In a screw terminal for wires up to 6.6 mm across, this piece travels on an M5 screw and presses the wire against the back of a fixed copper conductor, 9.3 mm wide and 1.2 mm thick, with ridges 0.4 mm high. The screw's tip stands on the conductor's front, its head sits 14 mm further forward, and 3.5 Nm on it gives about 3.5 kN. The wire comes through a throat 8 mm wide that reaches 8.4 mm behind the conductor and begins 6.8 mm from the screw's axis; no wire may slip in behind the clamping face. The pocket is 15.2 mm wide, allows 4.9 mm either way along the wire (6.8 mm towards the throat behind the conductor), and ends 16 mm behind the conductor; a rib stops the piece at 10.3 mm, except more than 3.3 mm from the axis towards the throat. Production is 300,000 a year.

At 3.5 kN the part has to be steel. I fold it from 2 mm sheet into a loop around conductor and wire, then tap, case-harden and zinc plate it.

One sheet would give the M5 thread only 2.5 turns. The loop's ends lap in front of the conductor, so the thread runs through 4 mm, or five turns. The loop is 9.7 mm wide inside for the 9.3 mm conductor, and 13.7 mm outside, so the pocket stops it turning.

Open, its floor stands 7.9 mm from the ridges, which passes the 6.6 mm wire with room to spare. A guard 7.4 mm wide is bent back from the floor in the throat's path. It reaches 7.5 mm behind the clamping face, so even with the floor fully raised only 0.5 mm of the throat stays open behind it. The floor is cut back to 3.3 mm from the screw's axis, which sets the guard deeper into the housing.

CAD program (CadQuery, mm):

```python
"""Cage. A folded, case-hardened loop, tapped through both lapped ends. Its guard shuts the throat behind the rising floor

Drawn open. Y runs forward along the screw's axis, from 23.5 behind the conductor's back (JAW_Y); Z points to the throat.
"""

import cadquery as cq

RIB = 1.2
PLAY = 0.2
BARRIER_T = 1.3
RAIL_Y = 5
SPINE_Y = RAIL_Y + RIB
THREAD_D = 5
SCREW_LENGTH = 14
WIRE_Y, OPENING, CAGE_T, CAGE_R, CAGE_W, CAGE_L = 15.2, 7.9, 2, 1, 13.7, 9.5
BAR_T = 1.2
RIDGE_H = 0.4
JAW_Y, FOOT_Y = WIRE_Y + OPENING + RIDGE_H, SPINE_Y + BARRIER_T
CAGE_SIDE, CAGE_FLOOR, CAGE_ROOF = (CAGE_W - CAGE_T) / 2, WIRE_Y - CAGE_T / 2, JAW_Y + BAR_T + 3 * PLAY + CAGE_T / 2
CAGE_LAP, CAGE_END, GUARD_W, FLOOR_END, RELIEF_Y = CAGE_ROOF + CAGE_T + 0.04, 4, 7.4, 3.3, WIRE_Y + CAGE_R + 0.5
GUARD = FLOOR_END + CAGE_R + CAGE_T / 2

HALF_T = CAGE_T / 2
INNER, OUTER = CAGE_SIDE - HALF_T, CAGE_SIDE + HALF_T
CAGE_OUTLINE = [
    # outer face of the strip
    (CAGE_END, CAGE_ROOF + HALF_T), (-OUTER, CAGE_ROOF + HALF_T), (-OUTER, CAGE_FLOOR - HALF_T),
    (OUTER, CAGE_FLOOR - HALF_T), (OUTER, CAGE_LAP + HALF_T), (-CAGE_END, CAGE_LAP + HALF_T),
    # inner face, back to the start
    (-CAGE_END, CAGE_LAP - HALF_T), (INNER, CAGE_LAP - HALF_T), (INNER, CAGE_FLOOR + HALF_T),
    (-INNER, CAGE_FLOOR + HALF_T), (-INNER, CAGE_ROOF - HALF_T), (CAGE_END, CAGE_ROOF - HALF_T),
]
GUARD_OUTLINE = [
    (0, CAGE_FLOOR + HALF_T), (GUARD + HALF_T, CAGE_FLOOR + HALF_T), (GUARD + HALF_T, FOOT_Y + PLAY),
    (GUARD - HALF_T, FOOT_Y + PLAY), (GUARD - HALF_T, CAGE_FLOOR - HALF_T), (0, CAGE_FLOOR - HALF_T),
]

loop = (
    cq.Workplane("XY")
    .polyline(CAGE_OUTLINE).close()
    .extrude(CAGE_L / 2, both=True)
    .edges("|Z").filter(lambda e: abs(abs(e.Center().x) - INNER) < 1e-4)
    .fillet(CAGE_R)
    .edges("|Z").filter(lambda e: abs(abs(e.Center().x) - OUTER) < 1e-4)
    .fillet(CAGE_R + CAGE_T)
)

# sets the guard back, out of a finger's reach
relief = (
    cq.Workplane("ZY")
    .moveTo(FLOOR_END, 0)
    .rect(CAGE_L - FLOOR_END, RELIEF_Y, centered=False)
    .extrude(CAGE_W, both=True)
)

guard = (
    cq.Workplane("ZY")
    .polyline(GUARD_OUTLINE).close()
    .extrude(GUARD_W / 2, both=True)
    .edges(cq.selectors.NearestToPointSelector((0, CAGE_FLOOR - HALF_T, GUARD - HALF_T)))
    .fillet(CAGE_R)
    .edges(cq.selectors.NearestToPointSelector((0, CAGE_FLOOR + HALF_T, GUARD + HALF_T)))
    .fillet(CAGE_R + CAGE_T)
)

thread = (
    cq.Workplane("XZ", origin=(0, JAW_Y, 0))
    .circle(THREAD_D / 2)
    .extrude(-SCREW_LENGTH)
)

result = loop.cut(relief).union(guard).cut(thread)
```
